Front end of a planetary gearbox: it carries the output bearings and bolts to the machine. Datum: mounting face, z = 0, positive toward the motor.
- Machine: 40 h7 pilot, 3 mm high; four M5, 8 mm full thread, on a 52 mm circle.
- Bearings: outer rings 35 mm, at z = -0.5 to 9.5 and 12 to 20, which must be held apart. A 20 mm spacer turns between them.
- A 45 mm cage turns from z = 20.5.
- Housing: steel tube, 60 mm outside, starting at z = 13. Its bore is 52.5 H6, and its teeth start 10.3 mm in. It may be grooved.
- Loads: 70 N m from the housing; 400 N across the shaft, 20 mm ahead of the datum; 500 N along it, either way.
- -10 to 60 °C; no grease may leak. Mass counts.
- 2,000 a year.

Mass counts, so I take aluminium 6061-T6, turned from bar. Spigot, rib and both bearing seats come from one chucking, which keeps them on one axis. The rib, 2.5 mm wide with a 31 mm bore, stops both outer rings and takes thrust either way.

The spigot is 52.55 mm, a 0.05 mm press. Its last 3 mm are a 52.47 mm nose that slips in first and lines up the parts. The press squeezes the rear seat, so that one is bored 34.99 mm and the front one 34.98.

Aluminium shrinks more than steel in the cold, so the press isn't trusted with 70 N m. Two 3 mm dowel holes lie half in the spigot's surface. Each dowel carries 70 / (2 × 0.02625) = 1,330 N, or 105 MPa over 8.5 × 1.5 mm. The spigot's end is opened to 46.5 mm, 0.75 mm clear of the cage. The M5 holes are blind, so nothing leaks through them.

CAD program (build123d, mm):

```python
"""Output flange."""

import math
from build123d import *

BODY_D = 60
EDGE = 0.2  # broken edges
LEAD = 0.5  # lead-in of bores and spigots
SMALL_LEAD = 0.3
SLIP = 0.03
REAM_STOCK, REAM_AIR = 0.2, 0.7  # a blind reamed hole is drilled so much smaller and deeper
BEARING_D = 35
BEARING_W = 10
OPEN_BEARING_W = 8
OUTPUT_SEAT_D = BEARING_D - 0.02  # the front bearing's, N6, with retaining compound
REAR_SEAT_D = BEARING_D - 0.01  # the open bearing's, as bored, +0.016/0: the housing's grip on the spigot closes it to N6
RIB_D, RIB_W = 31, 2.5
FLANGE_L = 13
PILOT_D, PILOT_H, PILOT_FILLET = 40, 3, 0.4
MOUNT_CIRCLE, MOUNT_HOLES, FIRST_MOUNT, MOUNT_THREAD, MOUNT_PITCH = 52, 4, 45, 5, 0.8
MOUNT_THREAD_L, MOUNT_DRILL_L = 9.2, 10.5  # 8 of full thread
BEARING_SUNK = 2.5  # below the pilot's face
SEAT_D = 52.5  # both ends of the housing, H6
FLANGE_PRESS, FLANGE_SPIGOT_L, NOSE_L = 0.05, 10, 3  # the nose slips in, the rest is pressed, wet with retaining compound
CAGE_ROOM_D = 46.5  # in the spigot's end
FLANGE_SPIGOT_D, NOSE_D = SEAT_D + FLANGE_PRESS, SEAT_D - SLIP
DOWELS, DOWEL_D, DOWEL_L = 2, 3, 16  # ISO 8734, as round keys in the seam of spigot and seat: they carry the ring's torque
DOWEL_OUT = 8.5
AT_FRONT_BEARING = BEARING_SUNK - PILOT_H
AT_RIB = AT_FRONT_BEARING + BEARING_W
AT_REAR_BEARING = AT_RIB + RIB_W
AT_SHOULDER = AT_REAR_BEARING + OPEN_BEARING_W
FLANGE_END = FLANGE_L + FLANGE_SPIGOT_L


def half_section(*corners):
    """The sketch of a turned piece, from corners given as (diameter, z)."""
    with BuildSketch(Plane.XZ) as section:
        with BuildLine():
            Polyline([(d / 2, z) for d, z in corners], close=True)
        make_face()
    return section.sketch


def rims(piece, *places):
    """The circular edges at each (diameter, z)."""
    circles = piece.edges().filter_by(GeomType.CIRCLE)
    return [e for e in circles for d, z in places if abs(2 * e.radius - d) < 1e-4 and (e.arc_center - Vector(0, 0, z)).length < 1e-4]


def drilled(d, depth):
    """Half section of a blind hole down from z = 0, with the drill's point."""
    return [(0, 0), (d, 0), (d, -depth), (0, -depth - d / 2 / math.tan(math.radians(70)))]


def tapped(d, pitch, thread_l, drill_l):
    """Half section of a blind tapped hole down from z = 0."""
    return [(0, 0), (d, 0), (d, -thread_l), (d - pitch, -thread_l), *drilled(round(d - pitch, 1), drill_l)[2:]]


def reamed(d, depth):
    """Half section of a blind reamed hole down from z = 0."""
    return [(0, 0), (d, 0), (d, -depth), (d - REAM_STOCK, -depth), *drilled(d - REAM_STOCK, depth + REAM_AIR)[2:]]


def led_in(corners):
    """Such a half section, with a chamfer at its mouth."""
    d = corners[1][0]
    return [(0, 0), (d + 2 * SMALL_LEAD, 0), (d, -SMALL_LEAD), *corners[2:]]


def bore_tool(corners):
    """The room of such a hole."""
    with BuildPart() as room:
        revolve(half_section(*corners), Axis.Z)
    return room.part


nose = FLANGE_END - NOSE_L
with BuildPart() as flange:
    revolve(half_section(
        (OUTPUT_SEAT_D, -PILOT_H), (PILOT_D, -PILOT_H), (PILOT_D, 0), (BODY_D, 0), (BODY_D, FLANGE_L),
        (FLANGE_SPIGOT_D, FLANGE_L), (FLANGE_SPIGOT_D, nose), (NOSE_D, nose + LEAD), (NOSE_D, FLANGE_END),
        (CAGE_ROOM_D, FLANGE_END), (CAGE_ROOM_D, AT_SHOULDER), (REAR_SEAT_D, AT_SHOULDER),
        (REAR_SEAT_D, AT_REAR_BEARING), (RIB_D, AT_REAR_BEARING), (RIB_D, AT_RIB), (OUTPUT_SEAT_D, AT_RIB)), Axis.Z)
    fillet(rims(flange, (PILOT_D, 0)), PILOT_FILLET)
    chamfer(rims(flange, (BODY_D, 0), (PILOT_D, -PILOT_H)), EDGE)
    chamfer(rims(flange, (OUTPUT_SEAT_D, -PILOT_H), (CAGE_ROOM_D, FLANGE_END)), SMALL_LEAD)
    chamfer(rims(flange, (NOSE_D, FLANGE_END), (REAR_SEAT_D, AT_SHOULDER)), LEAD)
    mount_hole = bore_tool(led_in(tapped(MOUNT_THREAD, MOUNT_PITCH, MOUNT_THREAD_L, MOUNT_DRILL_L)))
    with Locations(Rot(180, 0, 0)), PolarLocations(MOUNT_CIRCLE / 2, MOUNT_HOLES, FIRST_MOUNT):
        add(mount_hole, mode=Mode.SUBTRACT)
    dowel_hole = bore_tool(reamed(DOWEL_D, FLANGE_SPIGOT_L + DOWEL_L - DOWEL_OUT))
    with Locations((0, 0, FLANGE_END)), PolarLocations(SEAT_D / 2, DOWELS):
        add(dowel_hole, mode=Mode.SUBTRACT)

result = flange.part
```
